- Carries the front left corner of an 11 g beetle that moves by vibration, and springs as it shakes.
- Datum: centre of its hole on the board's top face. The plated hole is 1.0 mm, the pads 2.6 mm, the board 1.6 mm thick.
- The board's edge is 2.85 mm outboard. The leg must pass over it without touching.
- The table is 8.1 mm below the datum. The foot should touch it about 18 mm outboard and 11.5 mm ahead, and must slide on a smooth desk.
- Load: up to 0.06 N upward at the foot, with the body shaking 0.05 mm each way at 157 Hz.
- Beginners shape it with small pliers, solder it in, and correct its height afterwards by hand.
- Quantity: 3,000 a year, for the left side only.

The leg has to be soldered, shaped by a beginner and corrected later, so it is soft copper wire, silver-plated, 0.8 mm thick to suit the 1.0 mm hole.

It rises to a hip 2 mm above the board, bends outward at 1.2 mm radius and slopes gently down. That leaves 1.0 mm between wire and board edge. Beyond the edge, a knee of 4.5 mm radius turns it forward and down to the foot.

The foot is a 2 mm bend with the toe turned up, so a smooth curve meets the desk and no cut end can catch.

The foot lies 21.4 mm from the root in plan. The worst load gives 0.06 x 21.4 = 1.3 N mm there, and with a section modulus of 0.050 mm³ that is 26 MPa. Soft copper takes a set at about 60 MPa, so the leg keeps its shape in use and still gives way to fingers.

The part in build123d (millimetres):

```python
"""Left front leg."""

from math import radians, sqrt, tan
from build123d import *

BOARD_T = 1.6
BELLY = 6.5  # underside of the board above the table
BACK = BELLY + BOARD_T  # the face that carries the parts
LEG_X, LEG_Y, LEG_PITCH = 8, 16, 8.15
FRONT_Y, MIDDLE_Y, REAR_Y = (LEG_Y + k * LEG_PITCH for k in range(3))
TRIM = 1.0  # wires and leads are cut off this far under the board
PIN_END = -BOARD_T - TRIM
WIRE_D = 0.8
HIP_R = 1.2
WIRE_CHAMFER = 0.1  # burr taken off both cut ends
FRONT_LEG = dict(root=(LEG_X, FRONT_Y), hip=BACK + 2, bends=[((21.5, FRONT_Y, 7.5), 4.5)], foot=((26, 4.5), 2), tip=(28.2, 2, 2.2))


def bend_at(before, corner, after, radius):
    """Start, middle, end and centre of the arc that rounds a corner."""
    into, out = (corner - before).normalized(), (after - corner).normalized()
    reach = radius * tan(radians(into.get_angle(out)) / 2)
    inward = (out - into).normalized()
    centre = corner + inward * sqrt(radius ** 2 + reach ** 2)
    return corner - into * reach, centre - inward * radius, corner + out * reach, centre


def wire_corners(wire, side=1):
    """Corners and bend radii of a wire, about the point where it leaves the board's top face."""
    corners = [Vector(*wire["root"], BACK + PIN_END), Vector(*wire["root"], wire["hip"]), *(Vector(p) for p, _ in wire["bends"])]
    radii, tip = [HIP_R, *(r for _, r in wire["bends"])], Vector(wire["tip"])
    if "foot" in wire:
        foot, radius = Vector(wire["foot"][0]), wire["foot"][1]
        for _ in range(20):
            lean = (foot - corners[-1]).cross(tip - foot).normalized().Z
            sole = bend_at(corners[-1], foot, tip, radius)[3].Z - radius * sqrt(1 - lean ** 2) - WIRE_D / 2
            foot -= Vector(0, 0, sole)
        corners.append(foot)
        radii.append(radius)
    root = Vector(*wire["root"], BACK)
    return [Vector(side * p.X, p.Y, p.Z) for p in (c - root for c in (*corners, tip))], radii


wire = FRONT_LEG
side = 1

corners, radii = wire_corners(wire, side)
with BuildPart() as part:
    with BuildLine() as path:
        last = corners[0]
        for before, corner, after, radius in zip(corners, corners[1:], corners[2:], radii):
            start, middle, end, _ = bend_at(before, corner, after, radius)
            Line(last, start)
            ThreePointArc(start, middle, end)
            last = end
        Line(last, corners[-1])
    with BuildSketch(Plane.XY.offset(PIN_END)):
        Circle(WIRE_D / 2)
    sweep(path=path.wire())
    chamfer(part.faces().filter_by(GeomType.PLANE).edges(), WIRE_CHAMFER)

result = part.part
```
